A leg trainer's gear reducer, 70 mm wide with faces 70 mm square, stands between two welded steel plates. The plates are nominally 72 mm apart, but welding leaves the gap anywhere from 71 to 73 mm. This part fills the space on each side, so that the screws do not bend the plates inward.

On the output axis, a bearing housing's 46 mm spigot passes through it into the reducer. Four M5 screws on a 55 mm circle go through as well. The reducer delivers up to 120 N m. Each machine takes one per side, 240 a year.

The space to fill is 0.5 to 1.5 mm on each side, so the part is a flat ring picked by thickness at assembly, with 1 mm as the nominal. Machining the welded plates to an exact gap would need a set-up for every pedestal.

I cut it by laser from stainless sheet. Sheet comes in even thicknesses, and bare stainless does not rust between the faces. A painted shim would add an uncertain layer.

The outside is 70 mm, as wide as the reducer's face, so the clamping force spreads over the whole ring and not over four loose washers. The 46.5 mm bore leaves the spigot free, so the spigot centres the reducer and the shim does not. Four 5.5 mm holes clear the screws, which also keep the ring in place.

The part in CadQuery (millimetres):

```python
"""Reducer shim."""

import cadquery as cq

PLAY = 0.5  # clearance of the bore round the spigot, on the diameter
CLEAR = {3: 3.4, 4: 4.5, 5: 5.5, 6: 6.6, 8: 9, 10: 11}  # clearance holes for screws
GEAR_SHIM = 1  # between each cheek and the reducer, picked from 0.5 to 1.5 mm to suit the welded gap
LEG_HUB = dict(spigot=46, pcd=55, screw=5)
LEG_GEAR = dict(size=70)

shim = (
    cq.Workplane("XY")
    .circle(LEG_GEAR["size"] / 2)
    .circle((LEG_HUB["spigot"] + PLAY) / 2)
    .extrude(GEAR_SHIM)
)

# Four places on a bolt circle.
screws = (
    cq.Workplane("XY")
    .polarArray(LEG_HUB["pcd"] / 2, 45, 360, 4)
    .circle(CLEAR[LEG_HUB["screw"]] / 2)
    .extrude(GEAR_SHIM)
)

result = shim.cut(screws)
```
